A drone's rotor arm folds down 90° about a 6 mm pin, and its 35 mm tube also slides 8 mm lengthwise to unlock; this part joins the two motions. From the pivot as datum, the tube's axis runs 27 mm above. The tube slides in two polymer bushes, 39 mm outside and 14 mm long, with centres 0 and 55 mm outboard. The pin runs in two flanged bushes, 8 mm outside with 0.9 mm flanges, inside a clevis 44.2 mm wide whose cheeks are 3.4 mm thick. Lift of 123 N, 385 mm out, must be stopped by the cheeks' front edges, 13 mm outboard and from 36 mm up. Two 10 mm brake pads, with a 650 N spring between them, press on the cheeks 20 mm inboard. A cover is screwed on at ±45 mm across, 6.5 mm above and below the tube's axis. It works wet; 400 are needed a year.

Two bores at right angles have to stay true to each other under a 47 N m moment, so this is one piece milled from aluminium 6061-T6, with the cross bores reamed in a jig.

The sleeve is 42 mm outside and 69 mm long. Its bush seats are 39 mm, leaving 1.5 mm of wall, and the bore between them narrows to 37 mm. Those shoulders keep the bushes from creeping inward if cold loosens their press fit. Lift loads the outer bush with 123 × 385 / 55 = 861 N, or 1.8 MPa.

A lug below takes the pivot. At 42 mm wide plus two bush flanges it fills 43.8 of the clevis's 44.2 mm. A 4 mm flange spreads over the cheeks and stops the arm: 47 N m at about 42 mm is 1.1 kN, some 13 MPa on the contact. The same flange reaches out to carry the cover's four screws.

Behind the pivot, a 13 mm high heel holds spring and pads in one 10.2 mm cross bore. Hard anodising resists wear and water.

The model, in build123d:

```python
"""Knuckle. A sleeve for the tube's two bushes, on a lug with the pivot and a heel with the brake.

The origin is on the tube's axis, 27 mm above the pivot; x runs outboard along the tube, z up.
"""

from build123d import *

CLEAR = {2.5: 2.9, 3: 3.4, 4: 4.5, 8: 9}  # clearance holes
PIVOT_DROP = 27
KNUCKLE_W, KNUCKLE_TOP, KNUCKLE_UNDER, KNUCKLE_FRONT, KNUCKLE_END, LUG = 42, 22, 22, 17, 62, 7
BUSH_D = 8
KNUCKLE_BORE = 39
GUIDE_L = 14
KNUCKLE_WAY = 37
HEEL_END, HEEL_H, HEEL_CHAMFER, BRAKE_X = -26.5, 13, 3, -20
BRAKE_BORE = 10.2
BLOCK_W = 51
BOOT_GRID = (90, 13)
EAR = (100, 22, 4)
STOP_X = KNUCKLE_FRONT - EAR[2]
BRAKE_Z = HEEL_H / 2 - PIVOT_DROP - LUG
CUT = Mode.SUBTRACT
OUT = Rot(0, 90, 0)
IN = Rot(0, -90, 0)
FORWARD = Rot(90, 0, 0)


def at(frame, x=0, y=0, z=0):
    return tuple((frame * Pos(x, y, z)).position)


def way(frame, x=0, y=0, z=0):
    return tuple((Vector(at(frame, x, y, z)) - frame.position).normalized())


def grid(w, l, x=0, y=0):
    return [(x + i * w / 2, y + j * l / 2) for i in (-1, 1) for j in (-1, 1)]


BOOT_SCREWS = grid(*BOOT_GRID)


def outline(points, plane=Plane.XY, radius=0):
    """A closed sketch through (u, v) or (u, v, corner radius)."""
    with BuildSketch(plane) as sketch:
        Polygon(*[p[:2] for p in points], align=None)
        for p in points:
            if r := p[2] if len(p) > 2 else radius:
                fillet(sketch.vertices().sort_by_distance((*p[:2], 0))[0], r)
    return sketch.sketch


def turn(points, frame=Location(), mode=Mode.ADD):
    """Revolves (radius, z) about the frame's z."""
    revolve(frame * outline(points, Plane.XZ), Axis(at(frame), way(frame, z=1)), mode=mode)


def rod(d, z0, z1, frame=Location(), mode=Mode.ADD):
    with Locations(frame * Pos(0, 0, (z0 + z1) / 2)):
        Cylinder(d / 2, abs(z1 - z0), mode=mode)


def block(x, y, z, mode=Mode.ADD):
    with Locations((sum(x) / 2, sum(y) / 2, sum(z) / 2)):
        Box(abs(x[1] - x[0]), abs(y[1] - y[0]), abs(z[1] - z[0]), mode=mode)


def holes(d, spots, z0, z1, frame=Location()):
    for spot in spots:
        rod(d, z0, z1, frame * Pos(*spot), CUT)


w, foot, r = KNUCKLE_W / 2, -PIVOT_DROP - LUG, KNUCKLE_BORE / 2
x, y, cheek, c = EAR[0] / 2, EAR[1] / 2, BLOCK_W / 2, HEEL_CHAMFER
ear = [(w, -KNUCKLE_UNDER), (w, -y, 7.5), (x, -y, 5), (x, y, 5), (cheek, y, 7.5), (cheek, KNUCKLE_TOP, 3)]
heel = [(-LUG, foot), (-LUG, foot + HEEL_H), (HEEL_END + c, foot + HEEL_H), (HEEL_END, foot + HEEL_H - c), (HEEL_END, foot + c), (HEEL_END + c, foot)]
with BuildPart() as part:
    rod(KNUCKLE_W, -LUG, KNUCKLE_END, OUT)
    block((-LUG, STOP_X), (-w, w), (foot, 0))
    block((LUG, STOP_X), (-w, w), (foot, -KNUCKLE_UNDER), CUT)
    extrude(outline(ear + [(-p[0], *p[1:]) for p in reversed(ear)], Plane.YZ.offset(STOP_X)), EAR[2], dir=(1, 0, 0))
    extrude(outline(heel, Plane.XZ), w, both=True)
    rod(KNUCKLE_WAY, -LUG, KNUCKLE_END, OUT, CUT)
    for mouth in (Pos(-LUG, 0, 0) * OUT, Pos(KNUCKLE_END, 0, 0) * IN):
        turn([(0, 0), (r + 0.4, 0), (r, 0.4), (r, GUIDE_L), (0, GUIDE_L)], mouth, CUT)
    holes(CLEAR[3], [(-z, y) for y, z in BOOT_SCREWS], STOP_X, KNUCKLE_FRONT, OUT)
    holes(BUSH_D, [(0, -PIVOT_DROP)], -w, w, FORWARD)
    holes(BRAKE_BORE, [(BRAKE_X, BRAKE_Z)], -w, w, FORWARD)

result = part.part
```
